Design the loose ring of a drawer pull, to be lifted with one finger. 15,000 a year, dark finish, handled daily.

It hangs on a round rosette. From the rosette's centre: a dome reaches out to 12.5 mm radius, and the back plate to 18 mm. The ring's eye is a cross hole 2.8 mm in diameter and 12 mm long, with its axis 13.9 mm above the centre and 1.4 mm in front of the plate. The eye is open at the rear until the plate closes it, so a finished ring can be laid in.

At rest the ring should lie round the dome, within the plate's edge. It must swing up past vertical. A hard tug is 100 N at the point furthest from the eye.

Wire suits this better than a casting: it is thin, strong and needs no tool of its own shape. I use 2.5 mm hard-drawn spring steel, formed in one go and painted dark. It turns in the 2.8 mm eye with 0.3 mm of play.

The ring's centreline radius is 15.5 mm, concentric with the rosette. That leaves 1.75 mm round the dome and keeps the outside at 16.75 mm, inside the plate's edge.

At the top the wire runs straight for 11 mm to form the axle. Bends of 5 mm radius join it to the ring. The two ends meet there with a 0.4 mm gap, hidden in the eye, so nothing has to be welded.

In a tug each half carries 50 N. At the ring's side that acts 9.5 mm from the edge of the eye: 475 Nmm over 1.53 mm³ is about 310 MPa, well within such wire.

CAD program (CadQuery, mm):

```python
"""Ring. Its two straight ends lie on the x axis."""

from math import asin, cos, sin
import cadquery as cq

WIRE = 2.5
RING_R = 15.5
RING_KNEE = 5
TRUNNION = 5.5
RING_SPLIT = 0.4
KNEE_ANGLE = asin(TRUNNION / (RING_R - RING_KNEE))

knee_x = TRUNNION + RING_KNEE * sin(KNEE_ANGLE)
knee_y = RING_KNEE * (cos(KNEE_ANGLE) - 1)

wire = (
    cq.Workplane("XY")
    .moveTo(RING_SPLIT / 2, 0)
    .lineTo(TRUNNION, 0)
    .tangentArcPoint((knee_x, knee_y), relative=False)
    .tangentArcPoint((-knee_x, knee_y), relative=False)
    .tangentArcPoint((-TRUNNION, 0), relative=False)
    .lineTo(-RING_SPLIT / 2, 0)
    .wire()
)

ring = (
    cq.Workplane("YZ", origin=(RING_SPLIT / 2, 0, 0))
    .circle(WIRE / 2)
    .sweep(wire)
)

result = ring
```
